A model aeroplane's left wing is open underneath so that cables and spars can be laid in. This part then closes it for good and completes the aerofoil. In mm: x outboard from the centre line, y aft from the nose tip, z up from the belly.

- The opening runs from x 56 to 573, but behind y 416 it starts at x 60 to 58, to clear the fuselage; its front edge goes from y 243 to 280, its rear edge from y 430 to 357. The seat is flat, at z 80.
- The wing's lower surface lies 6 to 10 below the seat at the root and 4 to 6 at the tip.
- A motor fairing fills x 190 to 240 back to y 256, then narrows to x 200 to 230 at its end, y 300.
- Power leads, 3 thick, dip to 4 below the seat at x 170 to 224, y 295 to 314.
- Hand access, without tools, to three places: x 342 to 414, y 314 to 356; x 133 to 180, y 322 to 368; x 97 to 140, y 376 to 413.
- Owners must find the balance point, x 115, y 325, by touch.
- The maker's foam weighs 35 g a litre.
- 6,000 a year.

This is a long, thin piece of aerofoil that must match the wing's surface and take glue all round, so I mould it in foam like the skin it completes. Its top is flat on the seat, its underside follows the wing, and its edge is 0.1 clear of the opening at the seat, so it drops in.

At 35 g a litre a millimetre over the whole cover weighs only about 2 g. Where the cover is thick enough I still core it from above and leave 5 mm of skin, which saves about 2 g. A groove 4.2 deep lets the power leads pass. The front is cut out round the motor fairing.

The three access places are plain openings with corners rounded by 4, for push-in foam lids. Beside each is a shallow notch, 1.5 deep, for a fingertip to lift the lid.

At the balance point a small diamond stands 1.2 proud, so two fingers find it while the aeroplane is held up.

The part in CadQuery (millimetres):

```python
"""Left wing cover."""

import math
import cadquery as cq

DRAFT = 1
FOAM_DRAFT = 2
GAP = 0.2  # glue line, and play between mouldings
EDGE = 3  # trailing edges: the thinnest foam that fills
POD = [
    (0, 39, 75, 56, 38, 32, 37, 27, 0.42),
    (8, 49, 86, 58, 45, 22, 40, 13, 0.58),
    (45, 57, 100, 64, 52, 17, 43, 6, 0.24),
    (85, 62, 112, 72, 54, 14, 44, 4, 0),
    (130, 65, 124, 76, 56, 12, 46, 3, 0),
    (180, 67, 133, 80, 57, 11, 47, 2, 0),
    (230, 68, 139, 83, 58, 10, 47, 1, 0),
    (280, 68, 141, 83, 57, 11, 46, 2, 0),
    (330, 67, 140, 82, 55, 14, 44, 5, 0),
    (380, 63, 136, 81, 50, 18, 40, 10, 0),
    (430, 57, 129, 78, 43, 23, 33, 15, 0),
    (480, 48, 120, 76, 34, 31, 25, 24, 0),
    (525, 36, 108, 76, 24, 44, 16, 38, 0),
    (562, 20, 93, 76, 14, 62, 9, 58, 0),
]
WING_WALL = 5
TIP_X = 576
ROOT_LE = 217
ROOT_TE = 517
LE_SWEEP, TE_SWEEP, INCIDENCE, CHORD_Z = 4.1, 8, 1.1, 84
WING_TOP = [(0.0125, 0.019), (0.04, 0.035), (0.1, 0.056), (0.2, 0.075), (0.32, 0.082), (0.5, 0.076), (0.7, 0.053), (0.85, 0.029), (1, 0)]
WING_BOTTOM = [(0.0125, 0.015), (0.04, 0.026), (0.1, 0.037), (0.2, 0.043), (0.32, 0.042), (0.5, 0.034), (0.7, 0.02), (0.85, 0.009), (1, 0)]
SOCKET_X, SOCKET_END, RIB = 52, 416, 2  # floor and rear end of the wing's socket in the pod
ROOT_X = SOCKET_X + 2 * RIB + GAP
COVER_Z = 80
DUCT_Y = 308
POCKETS = [(62, 185, 240, 280), (245, 300, 240, 280), (306, 548, 240, 280), (186, 244, 319, 375), (420, 568, 317, 380)]  # in wing and cover alike
COVER_POCKETS = [(250, 333, 319, 410), (62, 124, 322, 370), (147, 244, 393, 430)]
LIDS = {"servo": (342, 414, 314, 356), "flap": (133, 180, 322, 368), "bay": (97, 140, 376, 413)}  # over aileron servo, flap servo's pocket and receiver bay
BALANCE = (115, 325)
AILERON_HINGE = 452
MOTOR_X = 215
SADDLE = [(25, 222), (25, 256, 20), (22, 280, 20), (15, 300, 3)]


def tan(degrees):
    return math.tan(math.radians(degrees))


def rect(u0, u1, v0, v1):
    return [(u0, v0), (u1, v0), (u1, v1), (u0, v1)]


def both(half, middle=0):
    """A symmetric outline from its one side."""
    return [(middle + p[0], *p[1:]) for p in half] + [(middle - p[0], *p[1:]) for p in reversed(half) if p[0]]


def contour(corners, at, r=0, inset=0):
    """A closed outline at a height. Corners are rounded by r, or by their own third value."""
    flat = [cq.Vector(p[0], p[1]) for p in corners]
    sense = math.copysign(1, sum(a.cross(b).z for a, b in zip(flat, flat[1:] + flat[:1])))
    outline = cq.Workplane("XY", origin=(0, 0, at))
    for k, p in enumerate(flat):
        a = (p - flat[k - 1]).normalized()
        b = (flat[(k + 1) % len(flat)] - p).normalized()
        turn = math.atan2(a.cross(b).z, a.dot(b))
        way, half = math.copysign(1, turn), abs(turn) / 2
        left = cq.Vector(-a.y - b.y, a.x + b.x).normalized() * (1 / math.cos(half))
        p = p + left * (sense * inset)
        radius = corners[k][2] if len(corners[k]) > 2 else r
        if radius:
            radius = max(radius - inset * sense * way, 0.2)
        reach = radius * math.tan(half)
        start, end = p - a * reach, p + b * reach
        outline = outline.lineTo(start.x, start.y) if k else outline.moveTo(start.x, start.y)
        if radius:
            middle = p + left * (way * radius * (1 - math.cos(half)))
            outline = outline.threePointArc((middle.x, middle.y), (end.x, end.y))
    return outline.close().val()


def prism(corners, start, end, draft=DRAFT, r=0, grow=0):
    """An outline extruded from start to end, narrowing by the draft as it goes."""
    foot = contour(corners, start, r, -grow)
    head = contour(corners, end, r, abs(end - start) * tan(draft) - grow)
    return cq.Solid.makeLoft([foot, head], True)


def splined(tool):
    """The same solid with spline faces, whose small corners meet a long loft cleanly."""
    return tool.transformGeometry(cq.Matrix())


def between(table, at, column=1):
    """A table's value, read between its rows."""
    a, b = next(((a, b) for a, b in zip(table, table[1:]) if at <= b[0]), table[-2:])
    return a[column] + (b[column] - a[column]) * (at - a[0]) / (b[0] - a[0])


def wing_le(x):
    return ROOT_LE + x * tan(LE_SWEEP)


def wing_te(x):
    return ROOT_TE - x * tan(TE_SWEEP)


def chord_z(y):
    return CHORD_Z - (y - ROOT_LE) * tan(INCIDENCE)


def wing_bottom(x, y):
    chord = wing_te(x) - wing_le(x)
    s = (y - wing_le(x)) / chord
    return chord_z(y) - between(WING_BOTTOM, s) * chord - EDGE / 2 * s ** 0.8


def wing_section(x):
    """A section with a blunt trailing edge."""
    le, chord = wing_le(x), wing_te(x) - wing_le(x)

    def side(table, way):
        return [(le + s * chord, chord_z(le + s * chord) + way * (t * chord + EDGE / 2 * s ** 0.8)) for s, t in table]

    points = side(WING_TOP, 1)[::-1] + [(le, chord_z(le))] + side(WING_BOTTOM, -1)
    steps = [-(s ** 0.6) for s, _ in WING_TOP[::-1]] + [0] + [s ** 0.6 for s, _ in WING_BOTTOM]
    return cq.Workplane("YZ", origin=(x, 0, 0)).spline(points, parameters=steps).close().val()


def wing_skin(start=30, end=TIP_X):
    return cq.Workplane(obj=cq.Solid.makeLoft([wing_section(start), wing_section(end)], True))


def aileron_y(x):
    return AILERON_HINGE - x * tan(TE_SWEEP)


def root_trim():
    """All inboard of the wing's root, which follows the pod behind the socket."""
    flank = [(between(POD, y) + 1, y) for y in (SOCKET_END, 430, 455, 480, 525)]
    outline = [(0, 200), (ROOT_X, 200), (ROOT_X, SOCKET_END), *flank, (0, 525)]
    return cq.Workplane("XY", origin=(0, 0, 50)).polyline(outline).close().extrude(70)


def cover_plan(r=3):
    front, rear = lambda x: wing_le(x) + 22, lambda x: aileron_y(x) - 14
    return [(40, front(40)), (573, front(573), r), (573, rear(573), r), (40, rear(40))]


def saddle_plan():
    return both(SADDLE, MOTOR_X)


def cover_pockets():
    """Rooms between the cover's level and the skin, which is moved in by a wall."""
    start, end = COVER_Z + 1, 60
    inside = wing_skin().translate((0, 0, WING_WALL)).intersect(prism(cover_plan(0), start, end, FOAM_DRAFT, grow=-5))
    return [inside.intersect(prism(rect(*plan), start, end, FOAM_DRAFT)) for plan in POCKETS + COVER_POCKETS]


def cover_groove():
    """Where the speed controller's leads dip under the main sleeve."""
    return prism(rect(MOTOR_X - 45, MOTOR_X + 9, 295, DUCT_Y + 6.5), COVER_Z + 1, COVER_Z - 4.2, FOAM_DRAFT, 2)


def lid_opening(x0, x1, y0, y1):
    middle = ((x0 + x1) / 2, (y0 + y1) / 2, 75)
    return cq.Workplane("XY", origin=middle).box(x1 - x0, y1 - y0, 30).edges("|Z").fillet(4)


def make_left_wing_cover():
    """Closes the channels, and stops short of the nacelle's keel."""
    cover = (
        wing_skin()
        .intersect(splined(prism(cover_plan(), COVER_Z, 60, FOAM_DRAFT / 2, grow=-GAP / 2)))
        .cut(root_trim())
        .cut(prism(saddle_plan(), COVER_Z + 1, 60, -FOAM_DRAFT / 2, grow=GAP))
        .cut(splined(cover_groove()))
    )
    for pocket in cover_pockets():
        cover = cover.cut(pocket)
    for plan in LIDS.values():
        cover = cover.cut(splined(lid_opening(*plan).val()))
    x, y = BALANCE
    cover = cover.union(prism([(x, y - 7), (x + 4, y), (x, y + 7), (x - 4, y)], wing_bottom(x, y) + 1, wing_bottom(x, y) - 1.2, 15))
    for (x, *_), y in zip(LIDS.values(), (344, 335, 395)):  # a finger notch at each lid
        cover = cover.cut(prism(rect(x - 4, x + 1, y - 6, y + 6), wing_bottom(x, y) - 1, wing_bottom(x, y) + 1.5, FOAM_DRAFT))
    return cover


result = make_left_wing_cover()
```
